Closes an electronics compartment from above and carries the plugs of all leads to the rig above it. Datum: middle of the compartment, z = 0 at the top of the front wall's high part.

- Goes in from above between rails at x ±600 and y ±250 mm. Corner posts reach in to x ±560, y ±210.
- Long walls: inner faces at y ±248. The front one is high left of x −123; the rest and the rear wall end at z −23. 4.5 mm holes in front at x −48 and 530, z −41 and −61; at the rear at x ±400, z −51.
- Hatch plate on top: x ±478, y −218 to 168, M4 screws at x −400, 0, 400 and y −209, 159. The units below must come out through it.
- Nineteen M16 fittings (13 left, 6 right) with 20 mm plugs turned by hand, and one M25 high-voltage connector, left.
- Needs an earth connection. Indoors; 25 a year.

One 2 mm sheet of 5052-H32 does it, laser cut and folded, since this alloy takes a 2 mm inside radius. The plan is 1,196 mm long, with its corners cut back to clear the posts by 2 mm.

Both long edges fold down against the inside of the walls. The rear flange is 62 mm deep and the front one 72 mm, to reach past the lowest screws. They also close the 23 mm above the low walls. In front the flange starts at x −129, because left of that the wall itself rises to the lid. Alone that is not enough: the lid's edge there ends 4 mm short of the wall and rests on nothing. A slit stays open, and a push of 30 N on a plug in the front left corner bends the sheet down by some 20 mm. So a second front flange, 62 mm deep, runs from x −530 to −155, with pressed-in nuts at x −500 and −200, z −51. It clears the screw heads inside the wall at x −540 and −143. Beside them 28 and 26 mm of the slit remain, at 4 mm too narrow for a finger.

With this flange the left end of the sheet, 138 x 2 mm in section (92 mm⁴), rests on both walls, 496 mm apart. The M16 plugs nearest the corner sit 83 mm from the front wall, and 30 N on one of them bends the sheet by 30 x 83² x 413² / (3 x 70,000 x 92 x 496), about 4 mm. The plug farthest from both walls, 211 mm from the front one, gives most: 30 x 211² x 285² / (3 x 70,000 x 92 x 496), about 11 mm. The stress beside its hole is 30 x 211 x 285 / 496 / 81 mm³, some 45 MPa against a yield of about 160, so the sheet springs back. The front wall's designer is asked for two 4.5 mm holes to match the nuts. The name panel covers these two screws, so it goes on after the lid.

The screws come from outside and nobody can hold a nut inside, so flanges and hatch edge get 5.4 mm holes for pressed-in M4 nuts.

The opening is 920 x 350 mm and leaves the hatch an 18 mm lap all round. The fittings stand in two columns at each end, 35 x 32 mm apart, which leaves at least 12 mm between plugs for fingers. The powder coat is masked at the earth stud's hole.

The part in CadQuery (millimetres):

```python
"""Lid. Closes the compartment under the open top; its upper face is z = 0"""

import math

import cadquery as cq

SIDES = (-1, 1)
CLEAR = {2: 2.4, 3: 3.4, 4: 4.5, 5: 5.5, 6: 6.6, 8: 9}
CELL = 40
WIDE = 80
HALF_W, HALF_D = 640, 290
POST_X, POST_Y = HALF_W - CELL, HALF_D - CELL
LONG, SHORT = 2 * (HALF_W - WIDE), 2 * (HALF_D - WIDE)
SHEET = 2
WALL_Y = POST_Y
WALL_X = LONG / 2 - 2
LID_Z = 943
LID_SCREWS = {-1: [(x, z) for x in (-48, 530) for z in (882, 902)] + [(-500, 892), (-200, 892)], 1: [(-400, 892), (400, 892)]}
HIGH_FLANGE_X = (-530, -155)  # between the screw heads inside the front wall's high part
NAME_PANEL_X = (-559, -119)
EARTH_STUD = (-520, 20)
LID_SOCKET_D = 16
LID_COLUMNS = (500, 535)
LID_PITCH = 32
FEED_THROUGH_AT = (-520, -205)
FEED_THROUGH_D = 25
LID_GROUPS = (
    (-1, -165, ("head", "helium", "filament", "z motor", "left detector", "right detector", "upper camera", "lower camera", "z limits")),
    (-1, 100, ("left motor", "lamp", "left limit", "left brake")),
    (1, -110, ("x motor", "x limits", "right motor", "right brake", "earth", "y limits")),
)
LID_SOCKETS = {name: (side * LID_COLUMNS[k % 2], y + LID_PITCH * (k // 2)) for side, y, names in LID_GROUPS for k, name in enumerate(names)}
HATCH_X = (-460, 460)
HATCH_Y = (-200, 150)
HATCH_LAP = 18
HATCH_SCREWS = [(x, y + end * HATCH_LAP / 2) for x in (-400, 0, 400) for y, end in zip(HATCH_Y, SIDES)]

CLINCH_HOLE = 5.4

edge, start = WALL_Y - 3 * SHEET, NAME_PANEL_X[1] - 20


def flange(span, side, height):
    """A flange over span in x, folded down with inside radius SHEET from the front (-1) or back (1) edge."""
    t, s = SHEET, math.sqrt(0.5)
    return (
        cq.Workplane("YZ", origin=(span[0], 0, 0))
        .moveTo(side * edge, 0)
        .threePointArc((side * (edge + 2 * t * s), -2 * t * (1 - s)), (side * (edge + 2 * t), -2 * t))
        .lineTo(side * (edge + 2 * t), -height)
        .lineTo(side * (edge + t), -height)
        .lineTo(side * (edge + t), -2 * t)
        .threePointArc((side * (edge + t * s), -2 * t + t * s), (side * edge, -t))
        .close()
        .extrude(span[1] - span[0])
    )


lid = (
    cq.Workplane("XY", origin=(0, 0, -SHEET))
    .rect(2 * (POST_X - 2), SHORT - 4)
    .extrude(SHEET)
    .union(cq.Workplane("XY", origin=(0, 0, -SHEET)).rect(2 * WALL_X, 2 * edge).extrude(SHEET))
    .edges("|Z")
    .filter(lambda e: abs(e.Center().y) < edge - 1)
    .fillet(2)
)

lid = (
    lid.union(flange((start + 10, WALL_X), -1, 72))
    .union(flange(HIGH_FLANGE_X, -1, 62))  # holds the corner with most of the plugs
    .union(flange((-WALL_X, WALL_X), 1, 62))
)

for side in SIDES:
    lid = lid.cut(
        cq.Workplane("XZ", origin=(0, side * (WALL_Y - 1.5 * SHEET), 0))
        .pushPoints([(x, z - LID_Z) for x, z in LID_SCREWS[side]])
        .circle(CLINCH_HOLE / 2)
        .extrude(SHEET, both=True)
    )

hatch = (
    cq.Workplane("XY", origin=(sum(HATCH_X) / 2, sum(HATCH_Y) / 2, 0))
    .rect(HATCH_X[1] - HATCH_X[0], HATCH_Y[1] - HATCH_Y[0])
    .extrude(SHEET, both=True)
    .edges("|Z")
    .fillet(10)
)

result = (
    lid.cut(hatch)
    .copyWorkplane(cq.Workplane("XY"))
    .pushPoints(HATCH_SCREWS)
    .hole(CLINCH_HOLE, SHEET)
    .pushPoints(list(LID_SOCKETS.values()))
    .hole(LID_SOCKET_D + 0.3, SHEET)
    .pushPoints([FEED_THROUGH_AT])
    .hole(FEED_THROUGH_D + 0.3, SHEET)
    .pushPoints([EARTH_STUD])
    .hole(CLEAR[4], SHEET)
)
```
